One of two crossed levers in small one-hand wire cutters: edge, joint and handle bar. Datum, in mm, tool shut: pivot axis at x = y = 0, joint face z = 0, nose toward −x, handle toward +x and +y.

- Edge: meets its partner on y = 0, 21.3 ahead of the pivot; at least 12 long in z. The jaw lies in −y.
- Partner's plate: radius 10.3, from z = 0 to −4, rim chamfered 1. It turns 18°.
- Partner's stop: a round of radius 1.6, centred 11.9 from the axis, halts 104° from +x.
- Rivet: shank 7.47; head 9.8, from z = 2.72 to 4.
- Spring: 4.6 across, its end at (16.2, 5.0), pushing toward +y.
- Plastic grip: 12 thick, swung on about (72, −93), holding as far as x = 102.
- Load: 400 N by hand at x = 76 (1,430 N at the edge) or, for the bar alone, x = 102.
- One quench only; no matching in pairs.
- 100,000 a year.

The jaw needs 12 mm of edge while the joint has only 4 mm for this lever's plate, so the thickness must change a lot along one piece. That suits a drop forging in 42CrMo4. The jaw flares by 21 degrees on each face and leaves about 14 mm of edge.

A land of 0.15 mm lets unmatched edges meet. Lap, bore and bevels are ground after hardening. With one quench, I temper to 56 HRC and draw back to 45 behind the edge.

The shoulders clear the partner's plate by 0.25 mm and rise in a 1 mm radius, which its chamfer lets pass. A cove in this plate's rim takes the stop. The bore is 7.5 mm, with a 10 mm counterbore 1.3 mm deep for the head. The spring sits in a 5 mm drilled seat.

The tang narrows between two arcs so that the grip can swing on, and a low barb on each flat holds it. With 400 N at its end, bending reaches 400 × 66 / 38 = 690 N/mm², about half of yield.

The part in CadQuery (millimetres):

```python
"""Upper lever."""

import cadquery as cq
from math import cos, hypot, radians, sin, sqrt, tan

SWING = 18
JOINT_T = 8
PLATE_R = 10.3
SHOULDER_GAP = 0.25
NECK_TIP_AT, JAW_TIP_AT = 64, 197  # the shoulders end blunt at these angles
STOP_AT, STOP_ARC = 104, 55  # open stop: a cove in the plate for the tip of the other jaw's shoulder
CORNER_R = 1.6  # inside corners take a cutter of 3
ROOT_R, TIP_R = 1, 0.2  # the shoulders rise from the lap in a radius, which runs on round their tips
RELIEF_OVER = 3  # the plate's rim is chamfered where the other lever's roots pass, and so many degrees further
REACH = 21.3
LAND = 0.15  # the edges meet on this
EDGE_IN, EDGE_OUT = (LAND - REACH, 0), (-REACH, 0)
INNER_BEVEL, INNER_BEVEL_L = 48, 4.5
OUTER_BEVEL, OUTER_BEVEL_L = 75, 1.4
THROAT_R = 3.2
NOSE_R = 15
HORN, HORN_R = (-17.1, -14.3), 0.8
FLANK_AT = 263
CREASE_X, CREASE_R, FLARE = -11.7, 5, 21
RIM_CHAMFER = 0.7
NECK_AT = 10  # where the inner side leaves the plate; the outer side leaves it 0.6 high, from the stop
NECK_END_X, NECK_END_Y = 23.5, (2.9, 11.7)
HEEL_TOP, HEEL_FOOT = (15.6, NECK_END_Y[1]), (13.9, 10.2)  # inside the grip the neck widens over the spring's seat
RAMP_X, RAMP, RAMP_R = 19.2, 45, 1.5
TANG_T, TANG_TAPER, TANG_EDGE_R, FORGE_DRAFT = 6, 0.35, 1, 6
TANG_ROOT = [(17, 11.5), (17, 2.5), (24, 3.1)]
TANG_INNER, TANG_OUTER = [(31, 4.2), (66, 13.4), (102, 10.7)], [(102, 14.4), (66, 19), (30, 11.5)]
TANG_BEND_R = 12
TANG_END_R = 1.5
BARB_AT, BARB_D, BARB_H, BARB_RAMP = (99, 13.3), 3, 0.4, 10  # a barb on each flat catches in a window inside the grip
HEAD_D = 10
HEAD_DEPTH, BORE_D, BORE_CHAMFER = 1.3, 7.5, 0.2
RECESS_FLOOR = JOINT_T / 2 - HEAD_DEPTH
SPRING_X = 15.3
SPRING_L = 15
SEAT_D, SEAT_DEPTH, DRILL_POINT = 5, 3, 118


def polar(radius, angle, centre=(0, 0)):
    return (centre[0] + radius * cos(radians(angle)), centre[1] + radius * sin(radians(angle)))


def nearest(vertices, point):
    return min(vertices, key=lambda v: hypot(v.X - point[0], v.Y - point[1]))


NOSE_TOP = polar(OUTER_BEVEL_L, 180 + OUTER_BEVEL, EDGE_OUT)
COVE = polar(PLATE_R + CORNER_R, STOP_AT)


def nose_centre():
    dx, dy = HORN[0] - NOSE_TOP[0], HORN[1] - NOSE_TOP[1]
    rise = sqrt(NOSE_R**2 / (dx**2 + dy**2) - 0.25)
    return (HORN[0] + NOSE_TOP[0]) / 2 - rise * dy, (HORN[1] + NOSE_TOP[1]) / 2 + rise * dx


def head_outline():
    """Jaw, joint plate and neck, seen along the pivot."""
    nose_x, nose_y = nose_centre()
    head = (
        cq.Workplane("XY", origin=(0, 0, -JOINT_T))
        .moveTo(*EDGE_OUT)
        .lineTo(*EDGE_IN)
        .lineTo(*polar(INNER_BEVEL_L, -INNER_BEVEL, EDGE_IN))
        .tangentArcPoint(polar(PLATE_R, JAW_TIP_AT), relative=False)
        .threePointArc(polar(PLATE_R, (JAW_TIP_AT + STOP_AT) / 2), polar(PLATE_R, STOP_AT))
        .threePointArc(
            polar(CORNER_R, STOP_AT + 180 + STOP_ARC / 2, COVE),
            polar(CORNER_R, STOP_AT + 180 + STOP_ARC, COVE),
        )
        .lineTo(*HEEL_FOOT)
        .lineTo(*HEEL_TOP)
        .lineTo(NECK_END_X, NECK_END_Y[1])
        .lineTo(NECK_END_X, NECK_END_Y[0])
        .lineTo(*polar(PLATE_R, NECK_AT))
        .threePointArc(polar(PLATE_R, (360 + NECK_AT + FLANK_AT) / 2), polar(PLATE_R, FLANK_AT))
        .tangentArcPoint(HORN, relative=False)
        .threePointArc((nose_x - NOSE_R, nose_y), NOSE_TOP)
        .close()
        .val()
    )
    for corner, radius in [(polar(PLATE_R, JAW_TIP_AT), THROAT_R), (polar(PLATE_R, NECK_AT), CORNER_R),
                           (HORN, HORN_R), (HEEL_TOP, CORNER_R), (HEEL_FOOT, THROAT_R)]:
        head = head.fillet2D(radius, [nearest(head.Vertices(), corner)])
    return head


def head_profile():
    """The head seen from its side: flared jaw, level joint, ramp down to the tang."""
    front, top = -2 * REACH, JOINT_T / 2
    upper = [(front, top + (CREASE_X - front) * tan(radians(FLARE))), (CREASE_X, top), (RAMP_X, top)]
    lower = [(x, -z) for x, z in reversed(upper)]
    return (
        cq.Workplane("XZ", origin=(0, 2 * NOSE_R, 0))
        .polyline([*upper, (RAMP_X + top / tan(radians(RAMP)), 0), *lower])
        .close()
        .extrude(4 * NOSE_R)
        .edges("|Y")
        .filter(lambda e: abs(e.Center().x - CREASE_X) < 0.01)
        .fillet(CREASE_R)
        .edges("|Y")
        .filter(lambda e: abs(e.Center().x - RAMP_X) < 0.01)
        .fillet(RAMP_R)
    )


def lap_outline():
    """What is cut to half thickness; a shoulder stays on the jaw and one on the neck."""
    far, tip_at = 2 * PLATE_R, -STOP_AT - SWING
    radius = PLATE_R + SHOULDER_GAP
    return (
        cq.Sketch()
        .polygon([(0, 0), polar(far, NECK_TIP_AT), (-far, far), polar(PLATE_R + THROAT_R, JAW_TIP_AT), (0, 0)])
        .polygon([(0, 0), polar(far, tip_at), (far, -far), (NECK_END_X, NECK_END_Y[0]),
                  polar(PLATE_R, NECK_AT), (0, 0)])
        .push([polar(PLATE_R + CORNER_R, tip_at)])
        .circle(CORNER_R, mode="s")
        .reset()
        .circle(radius)
        .clean()
        .reset()
        .vertices(cq.selectors.BoxSelector((-radius, -radius, -1), (radius, radius, 1)))
        .fillet(TIP_R)
        .reset()
    )


def lap_room():
    return (
        cq.Workplane("XY")
        .placeSketch(lap_outline())
        .extrude(-JOINT_T)
        .faces(">Z")
        .edges()
        .fillet(ROOT_R)
    )


def root_reliefs():
    """What the chamfers take off the lap's rim."""
    # Where the other lever's shoulders pass the rim: its jaw's, out of the cove, and its neck's
    radius, cove_r = PLATE_R + SHOULDER_GAP, CORNER_R - SHOULDER_GAP
    jaw_end = 360 - JAW_TIP_AT + RELIEF_OVER
    neck_start, neck_end = -NECK_TIP_AT - SWING - RELIEF_OVER, RELIEF_OVER - NECK_AT
    return (
        cq.Workplane("XY")
        .moveTo(*polar(cove_r, STOP_AT + 270, COVE))
        .threePointArc(polar(cove_r, STOP_AT + 225, COVE), polar(radius, STOP_AT))
        .threePointArc(polar(radius, (STOP_AT + jaw_end) / 2), polar(radius, jaw_end))
        .moveTo(*polar(radius, neck_start))
        .threePointArc(polar(radius, (neck_start + neck_end) / 2), polar(radius, neck_end))
        .offset2D(ROOT_R + SHOULDER_GAP)
        .extrude(ROOT_R + SHOULDER_GAP / 2, taper=45)
    )


def tang_height(x):
    return TANG_T / 2 - (x - RAMP_X) * tan(radians(TANG_TAPER))


def tang_profile():
    upper = [(x, tang_height(x)) for x in (0, TANG_INNER[-1][0] + 1)]
    return (
        cq.Workplane("XZ", origin=(0, 2 * NOSE_R, 0))
        .polyline([*[(x, -z) for x, z in upper], *upper[::-1]])
        .close()
        .extrude(4 * NOSE_R)
    )


def tang():
    outline = (
        cq.Workplane("XY")
        .polyline([TANG_OUTER[-1], *TANG_ROOT, TANG_INNER[0]])
        .threePointArc(*TANG_INNER[1:])
        .lineTo(*TANG_OUTER[0])
        .threePointArc(*TANG_OUTER[1:])
        .close()
        .val()
    )
    for corners, radius in [([TANG_ROOT[-1], TANG_INNER[0], TANG_OUTER[-1]], TANG_BEND_R),
                            ([*TANG_ROOT[:2], TANG_INNER[-1], TANG_OUTER[0]], TANG_END_R)]:
        outline = outline.fillet2D(radius, [nearest(outline.Vertices(), corner) for corner in corners])
    # The upper half of a forged shape
    return (
        cq.Workplane("XY")
        .add(outline)
        .toPending()
        .extrude(TANG_T, taper=FORGE_DRAFT)
        .intersect(tang_profile())
        .faces(">Z")
        .edges()
        .fillet(TANG_EDGE_R)
        .mirror("XY", union=True)
    )


def barbs():
    """Steep toward the head, ramped toward the tip."""
    x, y = BARB_AT
    above = (
        cq.Workplane("XY")
        .box(2 * TANG_T, 2 * TANG_T, TANG_T, centered=(True, True, False))
        .rotate((0, 0, 0), (0, 1, 0), BARB_RAMP)
        .translate((x - BARB_D / 3, y, tang_height(x) + BARB_H))
    )
    return (
        cq.Workplane("XY", origin=(x, y, 0))
        .circle(BARB_D / 2)
        .extrude(TANG_T, taper=FORGE_DRAFT)
        .cut(above)
        .mirror("XY", union=True)
    )


def rim_chamfers():
    """What the chamfers take off the two rims of the nose."""
    nose_x, nose_y = nose_centre()
    end_x = CREASE_X - CREASE_R / 2
    half = sqrt(NOSE_R**2 - (end_x - nose_x) ** 2)
    sharp = (
        cq.Workplane("XY", origin=(0, 0, -JOINT_T))
        .moveTo(end_x, nose_y + half)
        .threePointArc((nose_x - NOSE_R, nose_y), (end_x, nose_y - half))
        .close()
        .extrude(2 * JOINT_T)
        .intersect(head_profile())
    )
    return sharp.cut(sharp.edges("%ELLIPSE").chamfer(RIM_CHAMFER))


def lever_body():
    return (
        cq.Workplane("XY")
        .add(head_outline())
        .toPending()
        .extrude(2 * JOINT_T)
        .intersect(head_profile())
        .cut(rim_chamfers())
        .union(tang())
        .union(barbs())
    )


def spring_seat():
    """Drilled in line with the spring at half swing; laid out with the tool open, then turned back by half the swing."""
    tilt, r = SWING / 4, SEAT_D / 2
    floor = (SPRING_X - SEAT_DEPTH / 2 * tan(radians(tilt)), SPRING_L / 2, 0)
    return (
        cq.Workplane(cq.Plane(origin=floor, xDir=(*polar(1, tilt - 90), 0), normal=(0, 0, 1)))
        .polyline([(-r / tan(radians(DRILL_POINT / 2)), 0), (2 * SEAT_DEPTH, 0), (2 * SEAT_DEPTH, r), (0, r)])
        .close()
        .revolve(360, (0, 0, 0), (1, 0, 0))
        .rotate((0, 0, 0), (0, 0, 1), -SWING / 2)
    )


def lever_blank():
    """All that the two levers have in common."""
    return lever_body().cut(lap_room()).cut(root_reliefs()).cut(spring_seat())


lever = (
    lever_blank()
    .copyWorkplane(cq.Workplane("XY", origin=(0, 0, JOINT_T / 2)))
    .pushPoints([(0, 0)])
    .cboreHole(BORE_D, HEAD_D, HEAD_DEPTH)
    .faces(cq.selectors.NearestToPointSelector((0, 0, RECESS_FLOOR)))
    .edges(cq.selectors.RadiusNthSelector(0))
    .chamfer(BORE_CHAMFER)
)

result = lever
```
